Two of these lock the rope drum of a lifeline when it spins too fast. Positions are from the pivot's centre; the drum's axis is at (-29, 0). With x to the right and y up, the drum turns clockwise as rope runs out.

- Pivot: a zinc-plated 12 mm shoulder, with 6 mm between the drum's plate and the pivot's head.
- A ratchet surrounds it, with eight radial tooth faces from 40 to 45 mm off the drum's axis. At rest the part must stay inside 40 mm.
- Rest stop: a 7 mm screw head at (-12.5, -13.5).
- A spring pulls with 0.52 N toward a post at (-31.5, -26). It hooks on a 3 mm pin pressed into this part, 29 mm from that post.
- It must fly out at about 30 rad/s.
- One alone may carry 170 N m: 4 kN at the tooth, and about 6 kN at the pivot.
- It must swing freely after years outdoors without care.
- 40,000 a year.

The spring and the speed fix the balance. The steel hangs mostly below the pivot: about 16 g, centred 10 mm down. At 30 rad/s that gives 0.016 kg × 900 × 29 × 10 mm, about 4.2 N mm. The spring holds back 0.52 N × 9.2 mm = 4.8 N mm, and the pawl's own weight supplies the rest.

Once the pawl has swung 17.7°, the tip's front edge is within about 2° of radial, so it lies almost flat on the tooth. The tooth's push passes the pivot on the side that swings the pawl further out, so a half-caught tip is drawn fully in.

It is blanked from 5 mm stainless 420, drilled, hardened to 48 HRC and passivated, so it has no plating of its own to flake into the pivot. The 12.3 mm bore and 1 mm of side play keep it loose in dirt and in any zinc that the pivot sheds. 6 kN on 12 x 5 mm is 100 MPa.

The part in OpenSCAD (millimetres):

```openscad
// Pawl. Speed and its own weight swing it into the ratchet at 30 rad/s:
// 1.6 m/s of rope on a full drum, 1.2 on the first layer.

$fn = 96;

PAWL_T = 5;
PAWL_BORE = 12.3;
PAWL = [[9, 9, 8], [-9, 9, 8], [-9, -23, 1], [-4.5, -30, 0.8], [8, -13, 30]];
PAWL_POST = [-5.5, -13];
POST_D = 3;

ARC_STEPS = 24;
eps = 0.01;

function xy(corner) = [corner[0], corner[1]];
function unit(v) = v / norm(v);

// The arc that rounds corner p, between its neighbours before and after.
function corner_arc(before, p, after, radius) =
    let (
        a = unit(before - p),
        b = unit(after - p),
        half = acos(a * b) / 2,
        centre = p + unit(a + b) * radius / sin(half),
        start = atan2(a[0], -a[1]),
        turn = 180 - 2 * half
    )
    [for (k = [0 : ARC_STEPS])
        let (angle = start + turn * k / ARC_STEPS)
        centre + radius * [cos(angle), sin(angle)]];

// A convex, counterclockwise polygon whose corners [x, y, radius] are rounded.
module rounded(corners) {
    n = len(corners);
    polygon([
        for (i = [0 : n - 1])
            each corner_arc(
                xy(corners[(i + n - 1) % n]),
                xy(corners[i]),
                xy(corners[(i + 1) % n]),
                corners[i][2]
            )
    ]);
}

difference() {
    linear_extrude(PAWL_T)
        rounded(PAWL);
    translate([0, 0, -eps])
        cylinder(d = PAWL_BORE, h = PAWL_T + 2 * eps);
    translate([PAWL_POST[0], PAWL_POST[1], -eps])
        cylinder(d = POST_D, h = PAWL_T + 2 * eps);
}
```
